Left half of a toy robot's barrel-shaped torso. Datum: waist axis and floor; x left, y back, z up. The right half meets it at x = 0.

- Gearbox inside: a boss at y = 12, z = 82.2 takes an ST2.2 screw, and one at y = -12, z = 82.2 has a 2.2 mm dowel hole, 3.4 deep. Both end at x = 19.
- Turntable below: its top is at z = 65.3.
- Head above: its floor is at z = 96.8, and its chin hangs down to about z = 94.4 in front of the chest, from y = -25.4 forward. The gearbox's tower passes up into it, y = -17.8 to 19.
- Chest plate, held from behind: it shows 19 mm wide at z = 94.9 and 14.8 mm at z = 84.5.
- Arm: a split peg of 4 mm on the line y = 0, z = 91.3. Its shoulder is at x = 32.3 and its barbs catch at x = 24.5. An O-ring of 4 x 1 mm on it must hold the arm's pose.
- The arm weighs about 4 g and holds a 5 g pencil.
- Visible, handled by children; 100,000 a year.

This is a visible shell that children handle, so it is ABS, injection moulded, 1.5 mm thick. The mould opens along x, and everything has to leave it that way. The top edge therefore falls 0.7 degrees from the seam, and bosses and bores lie along x.

The radius runs from 27.7 mm at the foot to 26.2 mm at the top, with a flatter chest. The shell starts 0.1 mm above the turntable and ends 0.2 mm below the head's floor, with its chest about 0.2 mm behind the chin.

One screw and one dowel fix it to the gearbox. The screw's head sinks into a 5 mm well, down to a 1.3 mm seat at x = 19. The dowel is 2.1 mm thick and 3 mm long, and stops the shell from turning about the screw.

The shoulder boss spans x = 24.6 to 32.2, so the peg's barbs snap behind it. A gland of 5.6 mm at its mouth squeezes the O-ring's cord from 1 to 0.8 mm, and that friction holds the arm.

The part in CadQuery (millimetres):

```python
"""Left torso. z = 0 at the floor. It is screwed to the gearbox."""

import math
import cadquery as cq

WALL = 1.5  # shells
THIN = 1.3  # inner pieces
DRAFT = 1.0
FINE = 0.7  # draft of ribs and inner walls
PLAY = 0.1  # a side, in running fits
CLEAR_D = 2.4
BOSS_D = 4.4
HEAD_ROOM_D = 4.8
PEG_D = 2.1  # dowels of the shells
TABLE_TOP = 65.3
CRANK_Z = 76.4
TORSO_SCREW, TORSO_PEG, TORSO_BOSS_X = (12, 5.8), (-12, 5.8), 19
TORSO_ROWS = [(TABLE_TOP + 0.1, 27.7, 13.9, 27.45), (76, 27.55, 16.2, 27.05), (86, 27.05, 18.4, 26.25), (96.6, 26.2, 20.6, 24.9)]
TORSO_TOP = TORSO_ROWS[-1][0]
CHEST_TOP, CHEST_FOOT, CHEST_TOP_W, CHEST_FOOT_W = 94.9, 84.5, 19.2, 15
NECK_W, NECK_L, NECK_CORNER = 46.4, 50, 18
SHOULDER_Z = 91.3
SHOULDER_BOSS_D = 7.2
SHOULDER_FACE = 32.2
SHOULDER_INNER = 24.6
SPLIT_PEG_D = 4
GLAND_D = 5.6
GLAND_L = 1.3


def slope(angle):
    return math.tan(math.radians(angle))


def peg(x, at, d, length, draft=DRAFT):
    """A boss, pin or cored hole along x that starts at x with diameter d; at is (y, z)."""
    start = cq.Vector(x, *at)
    way = cq.Vector(math.copysign(1, length), 0, 0)
    length = abs(length)
    if draft:
        solid = cq.Solid.makeCone(d / 2, d / 2 - length * slope(draft), length, start, way)
    else:
        solid = cq.Solid.makeCylinder(d / 2, length, start, way)
    return cq.Workplane(obj=solid)


def pin(x, at, d, length, lead_in=0.3):
    """A straight pin with a chamfered end."""
    end = math.copysign(lead_in, length)
    return peg(x, at, d, length - end, 0).union(peg(x + length - end, at, d, end, 45))


def torso_form(inset, whole=False):
    """The barrel with its flatter chest; the half at +x unless whole. An inset form runs out below."""
    sections = []
    for k, (z, radius, crease, chest) in enumerate(TORSO_ROWS):
        z += {0: -inset, len(TORSO_ROWS) - 1: 0.3 - inset}.get(k, 0)
        x, y = crease * (1 - inset / radius), -math.sqrt(radius**2 - crease**2) * (1 - inset / radius)
        sections.append(
            cq.Workplane("XY", origin=(0, 0, z))
            .moveTo(-x, y)
            .threePointArc((0, inset - chest), (x, y))
            .threePointArc((0, radius - inset), (-x, y))
            .wire()
            .val()
        )
    fall = 40 * slope(FINE)  # the top falls away from the seam, for draft
    above = (
        cq.Workplane("XZ")
        .polyline([(-40, TORSO_TOP - inset - fall), (0, TORSO_TOP - inset), (40, TORSO_TOP - inset - fall), (0, TORSO_TOP + 9)])
        .close()
        .extrude(40, both=True)
    )
    form = cq.Workplane(obj=cq.Solid.makeLoft(sections)).cut(above)
    if not whole:
        half = cq.Workplane("XY", origin=(0, 0, 60)).box(40, 80, 80, centered=(False, True, False))
        form = form.intersect(half).faces(">Z").edges("not <X").fillet(1.1)
    return form


def peaked(corners, peak):
    """An outline that is even about the seam and highest and lowest there, so that the shells leave their moulds; corners run down its left."""
    (top_x, top), (foot_x, foot) = corners[0], corners[-1]
    points = [(0, top + top_x * slope(peak)), *[(-x, y) for x, y in corners], (0, foot - foot_x * slope(peak)), *corners[::-1]]
    return cq.Sketch().polygon([*points, points[0]])


chest_outline = (
    peaked([(CHEST_TOP_W / 2, CHEST_TOP), (CHEST_FOOT_W / 2, CHEST_FOOT)], FINE)
    .vertices(">>Y[1]")
    .fillet(1.6)
)
neck_outline = (
    peaked([(NECK_W / 2 - WALL, NECK_L / 2 - WALL - 0.2), (NECK_W / 2 - WALL, WALL + 0.2 - NECK_L / 2)], FINE)
    .vertices("<X or >X")
    .fillet(NECK_CORNER - WALL)
)
torso_opening = (
    cq.Workplane("XY", origin=(0, 0, TORSO_TOP - 3))
    .placeSketch(neck_outline)
    .extrude(40)
    .intersect(torso_form(WALL, True).translate((0, 0, 3)))
)

screw, dowel = ((y, CRANK_Z + z) for y, z in (TORSO_SCREW, TORSO_PEG))
shoulder = (0, SHOULDER_Z)
room = (
    torso_form(WALL, True)
    .cut(peg(30, screw, HEAD_ROOM_D + 2.8, TORSO_BOSS_X - 30))
    .cut(peg(30, dowel, BOSS_D - 0.6, TORSO_BOSS_X + PLAY - 30))
    .cut(peg(30, shoulder, SHOULDER_BOSS_D, SHOULDER_INNER - 30))
)
chest = cq.Workplane("XZ", origin=(0, -15, 0)).placeSketch(chest_outline).extrude(20)
# facet over the shoulder
facet = (
    cq.Workplane("XZ")
    .polyline([(SHOULDER_INNER, TORSO_TOP + 0.3), (SHOULDER_INNER + 4.5, TORSO_TOP - 4.8), (SHOULDER_INNER + 4.5, TORSO_TOP + 0.3)])
    .close()
    .extrude(15, both=True)
)
torso = (
    torso_form(0)
    .cut(room)
    .cut(torso_opening)
    .cut(chest)
    .cut(facet)
    .union(peg(SHOULDER_INNER + 1, shoulder, SHOULDER_BOSS_D + 0.1, SHOULDER_FACE - SHOULDER_INNER - 1))
    .cut(peg(SHOULDER_FACE, shoulder, SPLIT_PEG_D + 0.45, SHOULDER_INNER - SHOULDER_FACE))
    .cut(peg(SHOULDER_FACE, shoulder, GLAND_D, -GLAND_L))
    .cut(peg(30, screw, HEAD_ROOM_D + 0.2, TORSO_BOSS_X + THIN - 30))
    .cut(peg(TORSO_BOSS_X, screw, CLEAR_D, THIN, 0))
    .union(pin(TORSO_BOSS_X + PLAY, dowel, PEG_D, -3))
)

result = torso
```
